A touchscreen sits on the outside of a metal door on a street vehicle. Something must lie between the two, and this is that part.

- Door: flat sheet 1.5 mm thick, with a 30 mm hole at the screen's middle, whose edge is cut metal.
- Frame of the screen: acetal, 306 × 208 mm, corner radius 30, with a flat back. Four M4 screws on 276 × 150 come through the door and pull it on.
- Screen: 250 × 160 mm, loose in the frame, with its back level with the frame's. It must not rattle.
- A 5 mm cable runs from the screen's middle through the door's hole, and straight on through a rubber grommet with a bore of 11.6 mm in the door's inner sheet, 19 mm behind the outer face.
- Splashing rain from all sides must stay out of the door.
- The finished gap between door and frame should be 0.7 mm.
- 20 a year.

Sealing and holding the screen still can both be done by one soft sheet, which also helps to guard the cable. I take closed-cell foam, which soaks up no water, 1 mm thick, to be squeezed by 0.3 mm to the 0.7 mm gap. Nothing hard stops the screws there, and fully tightened they would crush the foam. An M4 thread moves 0.7 mm a turn, so each screw is turned 0.3 / 0.7 = 0.43 of a turn after the frame first touches the foam, and a nylon patch on its thread keeps it there, as thread-locker hardly bonds to the frame's acetal.

It isn't cut out behind the screen, as a plain sealing ring would be. Screen and frame end level at the back, so a full sheet presses on both, and the screen is pushed forward against its frame and can't rattle.

The outline follows the frame, 306 × 208 mm with a radius of 30, so no edge stands out. Four 4.5 mm holes clear the M4 screws, and the foam round them keeps water from the door's screw holes.

The middle hole is only 20 mm wide. The foam reaches 5 mm over the door's 30 mm hole all round, but this soft lip lies in front of the cut edge and would give way to a cable pulled hard aside. It is the grommet that keeps the cable off: it lets the cable stray by (11.6 - 5) / 2 = 3.3 mm, and the edge is 15 - 2.5 = 12.5 mm away. A laser cuts the foam from sheet without a die.

The part in CadQuery (millimetres):

```python
"""Screen gasket. Seals the door's holes, presses the screen against the bezel (its frame), and helps to keep the cable off the door's edge."""

import cadquery as cq

CLEAR = {3: 3.4, 4: 4.5, 5: 5.5, 6: 6.6, 8: 9, 10: 11, 12: 13}  # ISO 273 clearance holes

GASKET_T = 1
BEZEL_SIZE = (306, 208, 28)
BEZEL_R = 30
BEZEL_SCREWS = (276, 150)

gasket = (
    cq.Workplane("XY")
    .box(*BEZEL_SIZE[:2], GASKET_T, centered=(True, True, False))
    .edges("|Z")
    .fillet(BEZEL_R)
    .faces(">Z")
    .workplane()
    .rarray(*BEZEL_SCREWS, 2, 2)
    .hole(CLEAR[4])
    .faces(">Z")
    .workplane()
    .pushPoints([(0, 0)])
    .hole(20)
)

result = gasket
```
